A robot's backbone is a PVC pipe, 48 mm outside. Design the fitting that joins it to a flat plate; two are used a year. At one plate the pipe runs on through a 50 mm hole, at the other it ends.

Measured from the plate's face, on the pipe's axis:
- four M3 bolts at ±26, ±26 mm;
- a 4 mm cross hole through the pipe, 11 mm from the face, parallel to one side of the bolt square.

The joint must fix the pipe's height and its angle. When someone lifts the robot with a jerk, 120 N pulls the pipe out of the fitting. Driving adds up to 2 N m sideways. It stays together for good, indoors.

Pull, height and angle can all be settled by one pin, so this is a socket on a square plate with a 4 mm hole through both walls. The pipe is also cemented in, but the pin alone can carry the lift.

I print it solid in ABS, flat on its plate, which needs no tool. The 48.4 mm bore leaves 0.2 mm a side for cement. The socket is 55 mm across and 18 mm high, so its wall is 3.3 mm. Under 120 N the pin presses on 2 × 4 × 3.3 = 26 mm², or 4.5 MPa, with 5 mm of wall left beyond the hole.

The plate is 62 mm square and 4 mm thick, with 3.6 mm holes. A 2 mm fillet strengthens the corner where sideways load enters the plate, and 0.6 mm chamfers lead the pipe in.

The part in CadQuery (millimetres):

```python
"""Pipe flange."""

import cadquery as cq

PIPE_D = 48
PRINTED_CLEAR = 3.6
PIPE_FIT = PIPE_D + 0.4
SOCKET_OD, SOCKET_H, SOCKET_PLATE, SOCKET_PLATE_T, SOCKET_BOLT_PITCH = 55, 18, 62, 4, 52  # the pipe flanges
SOCKET_PIN_D = 4
SOCKET_PIN_Z = 11
SOCKET_HOLES = [(i * SOCKET_BOLT_PITCH / 2, j * SOCKET_BOLT_PITCH / 2) for i in (-1, 1) for j in (-1, 1)]


def make_pipe_flange():
    """A socket that is cemented on the spine; a pin through both places it, clocks it and carries the robot when it is lifted."""
    plate = (
        cq.Workplane("XY")
        .rect(SOCKET_PLATE, SOCKET_PLATE)
        .extrude(SOCKET_PLATE_T)
        .edges("|Z")
        .fillet(5)
        .faces(">Z")
        .workplane(origin=(0, 0, SOCKET_PLATE_T))
        .pushPoints(SOCKET_HOLES)
        .hole(PRINTED_CLEAR)
    )
    socket = cq.Workplane("XY").circle(SOCKET_OD / 2).extrude(SOCKET_H)
    pin = cq.Workplane("XZ").center(0, SOCKET_PIN_Z).circle(SOCKET_PIN_D / 2).extrude(SOCKET_OD, both=True)
    return (
        plate.union(socket)
        .edges("%CIRCLE")
        .filter(lambda e: abs(e.radius() - SOCKET_OD / 2) < 0.01)
        .edges("<Z")
        .fillet(2)
        .faces(">Z")
        .workplane(origin=(0, 0, SOCKET_H))
        .hole(PIPE_FIT)
        .edges("%CIRCLE")
        .filter(lambda e: abs(e.radius() - PIPE_FIT / 2) < 0.01)
        .chamfer(0.6)
        .cut(pin)
    )


result = make_pipe_flange()
```
